Frame of the carriage that slides on a tape picker's tray and works two gripping fingers. Datum: cartridge's centre line x = 0, tray's mouth y = 0, tray's underside z = 0. 5,000 a year.

- Deck at z 37, raised to a land at z 38.3 from x 45.3 to its right edge at x 51.3; rail 14.2 mm wide at x −23.5, top z 44; rib at x 34 to 36.4, top z 44.
- Slot in the deck for the left finger's shaft and bearing: x −58 to −50.2, y 7.5 to 129.5.
- Ledge fixed along the tray's left side, underside z 44, edge at x −56.9: the carriage reaches under it, so as not to lift.
- Three guide shoes, tops at z 42.6, 42.6 and 43.9, on 2 mm pins at (−32.8, 36), (−14.2, 36), (47.8, 38.5) and 30 mm behind each.
- Turning 3 mm shafts: fingers (±53.5, 42), rack pinion (−23.6, 37.5). A separate arm also supports the right finger's shaft at z 30 to 33; the left has no other support.
- Fixed 2 mm gear axles: (0, 53), (11.1, 43.0), (−33.6, 39.8), (−43.6, 40.2).
- Motor plate at z 59.8, circuit board at z 54.
- Limit the gear at (0, 53) to 57°, by its 3 mm pin at radius 8.
- Rear tray rims at y 135.5, from x −62.6 to −35.5 and from x −1.6 to 44.8, stop it after 84 mm; the shoes run out between and beside them. Front rims, which end at y 7.5 on the left (up to x −50.5) and y 2 on the right (from x 45.3), stop it after 31 mm the other way. All rims have their tops at z 39.5.
- 10 N per finger at z 15.5.

Shafts, axles and shoes must keep their places to each other, so one moulding holds them all. PA6-GF30 is stiff enough for a floor of 1.8 mm and walls of 1.6 mm.

The left finger's bearing reaches from z 46.2 down to z 30, through the deck's slot. With 10 N acting 14.5 mm below it, its ends carry about 19 and 9 N. The right bearing stops at z 38.7, above the deck's edge, because the arm supports that shaft further down. All three running bores are 3.15 mm, cored small and reamed.

Axles and shoe pins are knurled and pressed into 1.98 mm seats. Each shoe pin passes the narrow pad below the floor freely, and is gripped in the floor and a 6.2 mm boss above.

Screw bosses rise to the plate and board. An arc slot in the floor stops the gear's pin, and two ribs under the floor end at y 51.5, where they meet the rear rims after 84 mm.

The model, in build123d:

```python
"""Carriage body."""

import math
from build123d import *

DRAFT = 0.6
LEAD_IN = 0.3
PLAY = 0.15  # on the diameter of moulded running fits
PILOT_D = 1.75
CLEAR_D = 2.4
BOSS_D = 5
FILLED_SEAT = 0.99
PIN_D = 2  # axles and pins
FILLED_SEAT_D = PIN_D * FILLED_SEAT
TRAY_L = 137
TRAY_LEFT = -62.6
DECK_RIGHT = 51.3
CEILING_Z = 34
DECK_Z = 37
LAND_Z = 38.3
RIM_Z = 39.5
RAIL_X = -23.5
RAIL_W = 14.2
GUIDE_RIB_X = (34, 36.4)
LAND_X = 45.3
SLOT_Y = (7.5, TRAY_L - 7.5)
RIM_T = 1.5
DECK_FRONT = [(TRAY_LEFT, 0), (-50.5, 0), (-50.5, 1.5), (RAIL_X, 1.5), (RAIL_X, 5), (41, 5), (41, 0), (DECK_RIGHT, 0)]
SPINE_HIGH_X = -60
REACH_OUT, REACH_IN = 31, 84  # to the stops
BODY_X, BODY_Y, BODY_Z, BODY_WALL = (-56.5, 53.8), (33, 67), (44.4, 46.2), 1.6
STOP_RIBS_X, EDGE_WEB_T = (-48, 41), 2
SLIDE_GAP, SKIRT_GAP, TOE_Z = 0.1, 0.5, (41, 43.8)
SHOE_D, SHOE_H = 4.4, 5.5
SHOE_Z = DECK_Z + SLIDE_GAP + SHOE_H
SHOE_SPAN = 30
SHOE_SEAT = 5.5
SHOE_INSET, SHOE_BOSS_D = 1, 6.2  # the front pin stands so far behind the nose's centre; each pin's boss
SHOE_OFFSET = RAIL_W / 2 - (SHOE_Z - CEILING_Z) * math.tan(math.radians(DRAFT)) + SLIDE_GAP + SHOE_D / 2  # from the rail's middle, clear of its drafted side
SHOES = [(RAIL_X - SHOE_OFFSET, 35, SHOE_Z), (RAIL_X + SHOE_OFFSET, 35, SHOE_Z), (47.8, 37.5, SHOE_Z + LAND_Z - DECK_Z)]  # nose's centre and top; the third runs on the land
SHOE_PINS = [((x, y + SHOE_INSET + along), z) for x, y, z in SHOES for along in (0, SHOE_SPAN)]
PLATE_Z = 59.8
PLATE_T = 1.21
PLATE_TOP = PLATE_Z + PLATE_T
PLATE_SCREWS = [(-53.5, 34.8), (-21.9, 48.2)]
COVER_SCREWS = [(-50, 69), (19, 69)]
ARM_W = 7
ARM_Z = (51.7, 54)
ARM_HOOK_Z = (30, 33.2)
REACH_MOTOR, GRIP_MOTOR = (-40.5, 47), (-3.3, 47)
MODULE = 0.5
MOTOR_TEETH = 10
REACH_TEETH = 31
CAM_TEETH = 48
REACH_LARGE, REACH_SMALL, GRIP_LARGE, GRIP_SMALL = 30, 10, 50, 12  # the clusters' teeth
INPUT_LARGE, INPUT_SMALL = 20, 10  # the reach drive's first cluster, behind the front wall
REACH_AXIS, CAM_AXIS, REACH_CLUSTER_ANGLE = (-23.6, 37.5), (0, 53), 167
REACH_WHEEL_Z = (49.5, 52.7)
RING_D, RING_Z = 13.2, 49.1  # the rim under the reach gear, level with the reach clusters' seats
REACH_BEARING_D = 6.5
AXLE_L = 20
SHORT_AXLE_L = 16
AXLE_TOP = PLATE_TOP - 0.1
AXLE_Z, SHORT_AXLE_Z = AXLE_TOP - AXLE_L, AXLE_TOP - SHORT_AXLE_L
FINGER_X, FINGER_Y = 53.5, 42
SHAFT_D = 3
SHAFT_BEARING_D = 5.9
SHAFT_BEARINGS_Z = (ARM_HOOK_Z[0], LAND_Z + 0.4)  # lower ends: the left one reaches through the deck's slot
GRIP_TURN = 51
PAST_CENTRE = 6
CAM_STOP_R = 8
CAM_STOP_D = 3
HUB_BOARD_X = (24.6, 52)
HUB_BOARD_Z = ARM_Z[1]
HUB_BOARD_MID = sum(HUB_BOARD_X) / 2
ARM_SCREW = (HUB_BOARD_MID, FINGER_Y)
HUB_BOARD_SCREWS = [(42.3, 34), (HUB_BOARD_MID, 72.2), ARM_SCREW]
REACH_BOARD_SCREW = (-43.5, 54)
ADD, CUT = Mode.ADD, Mode.SUBTRACT


def level(axis, at):
    return {"X": Plane.YZ.offset(at), "Y": Plane.XZ.offset(-at), "Z": Plane.XY.offset(at)}[axis]


def pull(face, start, end, mode=ADD, axis="Z", draft=DRAFT):
    """Extrudes a sketch from one level to another; draft narrows it toward the end."""
    if not draft:
        return extrude(level(axis, start) * face, amount=(start - end) if axis == "Y" else (end - start), mode=mode)
    narrowed = Face(face.face().outer_wire().offset_2d(-abs(end - start) * math.tan(math.radians(draft)), Kind.INTERSECTION))
    return loft([level(axis, start) * face, level(axis, end) * narrowed], ruled=True, mode=mode)


def outline(points, r=0):
    turning = sum(a[0] * b[1] - a[1] * b[0] for a, b in zip(points, [*points[1:], points[0]]))
    with BuildSketch() as sketch:
        Polygon(*(points if turning > 0 else points[::-1]), align=None)
        if r:
            fillet(sketch.vertices(), r)
    return sketch.sketch


def corners(u, v):
    return [(u[0], v[0]), (u[1], v[0]), (u[1], v[1]), (u[0], v[1])]


def about(middle, width):
    return middle - width / 2, middle + width / 2


def polar(centre, r, angle):
    return centre[0] + r * math.cos(math.radians(angle)), centre[1] + r * math.sin(math.radians(angle))


def prism(points, start, end, mode=ADD, axis="Z", draft=DRAFT, r=0):
    return pull(outline(points, r), start, end, mode, axis, draft)


def block(u, v, start, end, mode=ADD, axis="Z", draft=DRAFT, r=0):
    return prism(corners(u, v), start, end, mode, axis, draft, r)


def turned(places, profile, mode=ADD, axis="Z"):
    """Revolves a profile of (radius, level) about each place."""
    way = -1 if axis == "Y" else 1
    points = [(r, way * h) for r, h in [(0, profile[0][1]), *profile, (0, profile[-1][1])]]
    solid = revolve(Plane.XZ * outline(points), Axis.Z, mode=Mode.PRIVATE)
    return add([level(axis, 0) * Pos(*place) * solid for place in places], mode=mode)


def bosses(places, d, start, end, mode=ADD, axis="Z", draft=DRAFT, lead=0):
    tip = d / 2 - abs(end - start) * math.tan(math.radians(draft))
    nose = [(tip, end - math.copysign(lead, end - start)), (tip - lead, end)] if lead else [(tip, end)]
    return turned(places, [(d / 2, start), *nose], mode, axis)


def holes(places, d, start, end, axis="Z", lead=LEAD_IN):
    """Straight holes with a lead-in at the start."""
    mouth = [(d / 2 + lead, start), (d / 2, start + math.copysign(lead, end - start))] if lead else [(d / 2, start)]
    return turned(places, [*mouth, (d / 2, end)], CUT, axis)


def between(a, teeth_a, b, teeth_b):
    """The axle of a cluster that meshes with the gears at a and b, to the right of the line from a to b; teeth are each mesh's sum."""
    ra, rb, apart = MODULE * teeth_a / 2, MODULE * teeth_b / 2, math.dist(a, b)
    return polar(a, ra, bearing(a, b) - math.degrees(math.acos((ra**2 + apart**2 - rb**2) / (2 * ra * apart))))


def bearing(a, b):
    return math.degrees(math.atan2(b[1] - a[1], b[0] - a[0]))


REACH_CLUSTER = polar(REACH_AXIS, MODULE * (REACH_SMALL + REACH_TEETH) / 2, REACH_CLUSTER_ANGLE)
INPUT_CLUSTER = between(REACH_MOTOR, MOTOR_TEETH + INPUT_LARGE, REACH_CLUSTER, INPUT_SMALL + REACH_LARGE)
GRIP_CLUSTER = between(GRIP_MOTOR, MOTOR_TEETH + GRIP_LARGE, CAM_AXIS, GRIP_SMALL + CAM_TEETH)
AXLES, SHORT_AXLES = [GRIP_CLUSTER, CAM_AXIS], [REACH_CLUSTER, INPUT_CLUSTER]
SHAFTS = [(-FINGER_X, FINGER_Y), (FINGER_X, FINGER_Y)]
BEARINGS = [*[(place, bottom, BODY_Z[1]) for place, bottom in zip(SHAFTS, SHAFT_BEARINGS_Z)], (REACH_AXIS, BODY_Z[0], REACH_WHEEL_Z[0] - 0.1)]  # reamed: place, lower and upper end

under, floor = BODY_Z
front, rear = (BODY_Y[0], BODY_Y[0] + BODY_WALL), (BODY_Y[1] - BODY_WALL, BODY_Y[1])
on_deck, on_land, over_rim = DECK_Z + SKIRT_GAP, LAND_Z + SKIRT_GAP, RIM_Z + 0.2
right = HUB_BOARD_X[1]
with BuildPart() as body:
    block(BODY_X, BODY_Y, under, floor)
    # front wall, stepped round the gears and under the board; rear wall
    for span, top in (((-53, -42.5), PLATE_Z), ((-43, -34), 52), ((-13, -3), PLATE_Z), ((-3.5, 3.5), 49), ((3, 16), 53), ((15.5, right + 1), 48.5), ((32, 45), HUB_BOARD_Z)):
        block(span, front, under, top)
    block((right + 0.2, BODY_X[1]), (BODY_Y[0], FINGER_Y - 4.2), under, 66)
    for span, top in (((BODY_X[0], -9), PLATE_Z), ((9, 23), PLATE_Z), ((22, right), HUB_BOARD_Z)):
        block(span, rear, under, top)
    for x in (-42.8, -12.2):
        bosses([(x, BODY_Y[0] + 0.3)], 2.4, under, PLATE_Z)
    block((3, 14.6), (BODY_Y[0] - 0.8, front[1]), under, 49.4)
    block(about(CAM_AXIS[0], 17), (CAM_AXIS[1] + 9, BODY_Y[1] + 3), floor, under, CUT, r=2)  # thumb notch at the cam's rim
    # skirts, which clear the deck; the ribs that meet its stops; the toe under the ledge
    for span, z in (((DECK_FRONT[1][0] + 0.5, -36), on_deck), ((-11, GUIDE_RIB_X[0] - 0.5), on_deck), ((GUIDE_RIB_X[1] + 0.5, LAND_X - 0.5), on_deck), ((LAND_X - 2, right), on_land),
                    ((BODY_X[0], -49), TOE_Z[0])):
        block(span, front, under, z)
    for x in STOP_RIBS_X:
        block(about(x, BODY_WALL), (BODY_Y[0], TRAY_L - RIM_T - REACH_IN), under, on_deck)
    block((BODY_X[0], STOP_RIBS_X[0]), about(SLOT_Y[0] + REACH_OUT + BODY_WALL / 2, BODY_WALL), under, on_deck)
    block((BODY_X[0], BODY_X[0] + BODY_WALL), BODY_Y, under, TOE_Z[0])
    block((SPINE_HIGH_X + 0.5, BODY_X[0] + 1), BODY_Y, TOE_Z[1], TOE_Z[0])
    # the right finger's bearing stands in a web along the floor's edge, and on a pad
    block((BODY_X[1] - EDGE_WEB_T, BODY_X[1]), BODY_Y, under, over_rim)
    pad = [(right, FINGER_Y - 7), (FINGER_X + 2.9, FINGER_Y - 2), (FINGER_X + 2.9, FINGER_Y + 2), (right, FINGER_Y + 9)]
    prism(pad, under, floor)
    # bearings: finger shafts, and the reach shaft inside the gear's rim
    bosses([REACH_AXIS], RING_D, under, RING_Z)
    bosses([REACH_AXIS], RING_D - 2.8, RING_Z, floor, CUT)
    bosses([REACH_AXIS], REACH_BEARING_D, under, BEARINGS[2][2])
    bosses(SHAFTS, SHAFT_BEARING_D, under, floor)
    for place, bottom in zip(SHAFTS, SHAFT_BEARINGS_Z):
        bosses([place], SHAFT_BEARING_D, under, bottom)
    # seats of the axles and the shoes' pins, tied to their neighbours
    bosses(AXLES, SHOE_D, under, AXLE_Z - 1)
    bosses(SHORT_AXLES, SHOE_D, under, SHORT_AXLE_Z - 1)
    bosses(SHORT_AXLES, SHOE_D, under, RING_Z)
    for (x, y), z in SHOE_PINS:
        with BuildSketch(level("Z", under)):
            SlotCenterPoint((x, y), (x, y - SHOE_INSET), SHOE_D - 0.3)
        extrude(amount=z - under, taper=DRAFT)
        bosses([(x, y)], SHOE_BOSS_D, under, z + SHOE_SEAT + 1)
    for (x, y, _), side in zip(SHOES, (1, -1)):
        block((x, x + side * 4), about(y + SHOE_INSET + 0.5, 3.6), under, RING_Z)
    # screw bosses, and the channel that clocks the side arm
    bosses(PLATE_SCREWS + COVER_SCREWS, BOSS_D, under, PLATE_Z)
    bosses(HUB_BOARD_SCREWS[:2], BOSS_D, under, HUB_BOARD_Z)
    block(about(HUB_BOARD_MID, 2.4), (BODY_Y[1] - 1, HUB_BOARD_SCREWS[1][1]), under, HUB_BOARD_Z - 2)
    bosses([ARM_SCREW], BOSS_D, under, ARM_Z[0])
    block(about(47, BODY_WALL), about(FINGER_Y, ARM_W + 2), under, ARM_Z[0])
    for side in (-1, 1):
        block((42, 49), about(FINGER_Y + side * (ARM_W + BODY_WALL) / 2, BODY_WALL), under, HUB_BOARD_Z - 0.3)
    bosses([REACH_BOARD_SCREW], BOSS_D, under, over_rim + 0.2)
    for place, bottom, top in BEARINGS:
        holes([place], SHAFT_D + PLAY, top, bottom)
    holes(PLATE_SCREWS, PILOT_D, PLATE_Z, PLATE_Z - 6)
    bosses(COVER_SCREWS, PILOT_D + 0.05, PLATE_Z, PLATE_Z - 7.3, CUT)
    bosses(PLATE_SCREWS[1:] + COVER_SCREWS, CLEAR_D, under, PLATE_Z - 8.5, CUT)
    holes(HUB_BOARD_SCREWS[:2], PILOT_D, HUB_BOARD_Z, HUB_BOARD_Z - 5.6)
    holes([ARM_SCREW], PILOT_D, ARM_Z[0], under + 1.1)
    holes([REACH_BOARD_SCREW], PILOT_D, floor, RIM_Z)
    holes(AXLES, FILLED_SEAT_D, floor, AXLE_Z)
    holes(SHORT_AXLES, FILLED_SEAT_D, RING_Z, SHORT_AXLE_Z)
    # a shoe's pin passes its narrow pad freely, and is gripped in the floor and the boss
    for place, z in SHOE_PINS:
        holes([place], PIN_D + PLAY, z, under - 0.1)
        holes([place], FILLED_SEAT_D, under - 0.1, z + SHOE_SEAT, lead=PLAY / 2)
    # the slot that ends the cam's turn
    with BuildSketch(level("Z", under)):
        with BuildLine(mode=Mode.PRIVATE):
            swing = CenterArc(CAM_AXIS, CAM_STOP_R, -90 - GRIP_TURN / 2, GRIP_TURN + PAST_CENTRE)
        SlotArc(swing, CAM_STOP_D + 0.3)
    extrude(amount=floor - under, mode=CUT)

result = body.part
```
